Each light of a signal tower passes six electric lines to the board below it through springs like this one; 360,000 are needed a year. Heights count from the joint between the lights. The spring is soldered to the upper board, 1.6 mm thick, which has a 1.6 mm hole at 26.5 mm and ends at 19 mm. The lower board stands in the same plane, reaches up to 8.3 mm, and has a bare pad to be touched at 6 mm. The pad arrives face-on in the last degrees of a twist. Ribs beside it leave 2.6 mm on one side of the spring's middle and 2.0 mm on the other. A guard stands 3.7 mm in front of the boards' faces. Contact force should be 0.5 to 2 N, at 24 V and -30 to +60 °C.

Phosphor bronze strip, 0.3 mm thick, springs well, solders and suits a progressive die. Gold plating keeps a contact of only 1.3 N reliable.

A tail 1 mm wide goes through the hole, and the 4 mm wide foot lies flat on the board. Just above the board's lower edge the strip steps out by 1.8 mm, then slopes back, so that a rounded crown meets the pad at 6 mm. The tip turns outward, so no sharp edge scrapes the pad.

The arm narrows from 4 to 2.5 mm. That leaves 0.75 mm to the nearer rib and 1.35 mm to the other. All bends have an inside radius of 0.6 mm, twice the thickness.

This is the shape when locked. The die bends the arm 7° further, so the pad pushes it back by 13.2 mm × tan 7° = 1.6 mm. With the foot soldered flat to the board, the tapering arm bends over 15 mm and gives about 0.8 N/mm (E = 110 GPa). I expect 1.6 mm × 0.8 N/mm = 1.3 N, to be tested. Solder on the tail alone would leave about 0.45 N, too little, so the foot needs a solder pad too.

The part in CadQuery (millimetres):

```python
"""Contact spring."""

from math import atan2, cos, pi
import cadquery as cq

STRIP_T, STRIP_W, BEND_R = 0.3, 4, 0.6
TAIL_W = 1
TAIL_L = 2.4
TAIL_Z = 26.5
NECK_L = 1.2
KNEE_Z, KNEE_OUT, CONTACT_Z, TIP = 21, 1.8, 6, 1.4
TIP_W, TAPER_Z = 2.5, (18, 9)  # the arm narrows to pass between the ribs


def spring_corners():
    """The middle of the strip as (y, z), y from the board's face: tail, foot, knee, arm, crown and tip."""
    mid, radius = STRIP_T / 2, BEND_R + STRIP_T / 2
    knee = (mid + KNEE_OUT, KNEE_Z - KNEE_OUT)
    lean = atan2(KNEE_OUT, knee[1] - CONTACT_Z)
    crown = mid + radius - radius * cos((pi / 4 - lean) / 2) / cos((pi / 4 + lean) / 2)  # its round just meets the pad
    return [(-TAIL_L, TAIL_Z), (mid, TAIL_Z), (mid, KNEE_Z), knee, (crown, CONTACT_Z), (crown + TIP, CONTACT_Z - TIP)]


def strip_side(distance):
    """The sharp corners of one face of the strip as (y, z), to the left of its middle for a positive distance."""
    points = [cq.Vector(y, z) for y, z in spring_corners()]
    runs = [(b - a).normalized() for a, b in zip(points, points[1:])]
    normals = [cq.Vector(-run.y, run.x) for run in runs]
    side = []
    for point, a, b in zip(points, normals[:1] + normals, normals + normals[-1:]):
        corner = point + (a + b) * (distance / (1 + a.dot(b)))
        side.append((corner.x, corner.y))
    return side


left, right = strip_side(STRIP_T / 2), strip_side(-STRIP_T / 2)
spring = cq.Workplane("YZ").polyline(left + right[::-1]).close().extrude(STRIP_W / 2, both=True)

# the bends turn right and left by turns
inner = [right[1], left[2], right[3], left[4]]
outer = [left[1], right[2], left[3], right[4]]
for corners, radius in ((inner, BEND_R), (outer, BEND_R + STRIP_T)):
    bends = [
        spring.edges("|X").edges(cq.selectors.NearestToPointSelector((0, y, z))).val()
        for y, z in corners
    ]
    spring = spring.newObject(bends).fillet(radius)

# the tail narrows to pass its hole, and the arm toward its tip
neck, step = TAIL_Z - NECK_L, (STRIP_W - TAIL_W) / 2
sides = (
    cq.Workplane("XZ")
    .polyline([(TAIL_W / 2, TAIL_Z + 1), (TAIL_W / 2, neck), (STRIP_W / 2, neck - step), (STRIP_W / 2, TAIL_Z + 1)])
    .close()
    .polyline([(TIP_W / 2, 0), (STRIP_W / 2, 0), (STRIP_W / 2, TAPER_Z[0]), (TIP_W / 2, TAPER_Z[1])])
    .close()
    .extrude(2 * TAIL_L, both=True)
    .mirror("YZ", union=True)
)

result = spring.cut(sides)
```
